A suction cup's stem slides upward through a fixed guide against a coil spring. We need the piece that supports the spring's lower end and stops the stem after 25 mm.

Datum: the upper face of a circlip on the 18 mm stem; the circlip is 25 mm across. With the stem fully out, the guide's lower face is 76.6 mm above that datum. The guide is 35 mm square, with a bronze bush of 18 mm bore and 20 mm outside, pressed in flush with its face; the mouth of the bush's hole is chamfered to 21 mm.

The spring is 27 mm outside, has 10 coils of 2.5 mm wire, and pushes with up to about 100 N. It must not be squeezed solid or rub on the stem.

If the lifter comes down on one cup alone, the stop takes 1.1 kN. Eight to a machine, 1600 a year; glass dust is about.

One sleeve with a flange can do three things: carry the spring, keep it off the stem and act as the stop. It is a plain turned part, and at 1600 a year free-cutting steel from bar suits an automatic lathe. It is zinc-plated.

The flange is 30 mm across and 3 mm thick, wider than the 27 mm spring, and rests on the circlip. The bore of 18.25 mm slides over the stem.

The sleeve is 21 mm outside, which leaves 0.5 mm all round inside the spring's 22 mm. Its top stands 48.6 mm above the circlip: 76.6 less the 25 mm of travel and the 3 mm of a washer under the guide. At the stop the spring still has 45.6 mm of room; its 10 coils are solid at about 25 mm.

The wall is only 1.4 mm, but the sleeve's 85 mm2 take the 1.1 kN at 13 MPa.

The washer is needed because the sleeve's top is 21 mm across, and the guide's steel only begins there. Without it the sleeve would strike the bush, and nothing but the press fit would keep the 1.1 kN from driving the bush upward. The washer is of steel, 30 mm outside, 18.25 mm bore and 3 mm thick; it lies loose on the stem between spring and guide, and carries the load to the guide's steel. It can be turned from the same bar as the sleeve, and the lifter's designer is asked to add one to each stem. It squeezes the spring 3 mm more, which adds 7 or 8 N to its push.

The model of the sleeve, in FreeCAD; the washer is a separate piece:

```python
"""Spring seat. Guides the spring, and ends the stem's travel."""

import FreeCAD as App
import Part
from FreeCAD import Vector

SPACER_PLAY = 0.25
BEAM_Z = 1090
BEAM = 80
SOCKET = 90
SOCKET_WALL = 3
CROSS = 50
HOLDER = 60
PLAY = (SOCKET - BEAM) / 2 - SOCKET_WALL  # clearance a side between the lifter's beam and the socket around it
CROSS_Z = BEAM_Z + PLAY - (SOCKET + CROSS) / 2
GUIDE_TOP = CROSS_Z - PLAY + HOLDER / 2
CUP_HIGH = 52
CUP_Z = 820
STEM_D = 18
STEM_BALL = 28
STEM_CLIP = 26
SEAT_D, SEAT_FLANGE, SEAT_TUBE, CUP_TRAVEL = 30, 3, 21, 25
STOP_WASHER_T = 3  # a loose washer between spring and guide takes the stop's load past the bush
STEM_Z = CUP_Z + CUP_HIGH + STEM_BALL / 2 + 0.2  # the ball's centre
SEAT_Z = STEM_Z + STEM_CLIP + 1.2
SPRING_LONG = GUIDE_TOP - HOLDER - STOP_WASHER_T - SEAT_Z - SEAT_FLANGE

bore, top = (STEM_D + SPACER_PLAY) / 2, SEAT_FLANGE + SPRING_LONG - CUP_TRAVEL
flange = Part.makeCylinder(SEAT_D / 2, SEAT_FLANGE)
tube = Part.makeCylinder(SEAT_TUBE / 2, top - SEAT_FLANGE, Vector(0, 0, SEAT_FLANGE))
part = flange.fuse(tube).cut(Part.makeCylinder(bore, top + 2, Vector(0, 0, -1)))

result = part.removeSplitter()
Part.show(result)
```
